Two of these lie on top of a robot's hull and carry its equipment deck. Positions run along the hull from its middle.

- Hull: a 3 mm flange, 548 mm long and 24 mm wide, of which the bend takes 7 mm and 17 mm are flat, with 5.5 mm holes at −110, 0 and 110, 8 mm from its free edge. Their screws come from below.
- Deck: a 4 mm sheet with 5.5 mm holes at −204, 30 and 260, on the same line. Its screws come from above.
- Customers may fit other decks, with holes elsewhere along that line.
- The pair carries 750 N.
- The deck comes off for service while the rails stay on.
- Outdoors, in dust and splashes. 40 a year.

Holes at fixed places would serve this deck and no other. A bar with a slot along each face takes a nut anywhere, so I use 20 x 20 mm slotted 6063 profile, bought anodised and only sawn to length. There is nothing to drill.

The slot below takes the hull's three screws and the slot above the deck's, each with M5 hammer nuts, so the deck can come off without loosening the rail.

The length is 550 mm. That covers the hull's 548 mm flat and leaves 15 mm beyond the last deck screw for its nut. The bar lies on the flange along nearly its whole length, so its 375 N squeezes it and hardly bends it, and the smallest profile of the series is enough. It is 3 mm wider than the flange's flat, and overhangs it by 2 mm at the free edge and 1 mm at the bend, but still rests on it on both sides of the slot.

The part in FreeCAD (millimetres):

```python
"""Top rail."""

import FreeCAD as App
import Part
from FreeCAD import Vector

TOP_RAIL_L = 550
CELL, SLOT_W, SLOT_LIP, SLOT_ROOM, SLOT_SIDE, SLOT_FLOOR, SLOT_DEPTH, CORE_D, BAR_R = 20, 6.2, 1.5, 12, 2.9, 5.6, 6.1, 4.2, 1.5
Z = Vector(0, 0, 1)


def outline(points):
    """A flat face inside a polygon."""
    corners = [Vector(x, y, 0) for x, y in points]
    return Part.Face(Part.makePolygon(corners + corners[:1]))


def slotted_bar(length):
    """Slotted bar of one cell, along z from 0: a slot in each outer face, a screw core in its middle."""
    half = [(SLOT_W / 2, -1), (SLOT_W / 2, SLOT_LIP), (SLOT_ROOM / 2, SLOT_LIP), (SLOT_ROOM / 2, SLOT_SIDE), (SLOT_FLOOR / 2, SLOT_DEPTH)]
    face = CELL / 2
    slot = outline([(-w, face - d) for w, d in half] + [(w, face - d) for w, d in half[::-1]]).extrude(Z * length)
    bar = Part.makeBox(CELL, CELL, length, Vector(-CELL / 2, -CELL / 2, 0))
    bar = bar.makeFillet(BAR_R, [e for e in bar.Edges if abs(e.CenterOfMass.z - length / 2) < 0.01])
    slots = [slot.rotated(Vector(0, 0, 0), Z, turn) for turn in (0, 90, 180, 270)]
    core = Part.makeCylinder(CORE_D / 2, length)
    return bar.cut(slots + [core])


result = slotted_bar(TOP_RAIL_L)
Part.show(result)
```
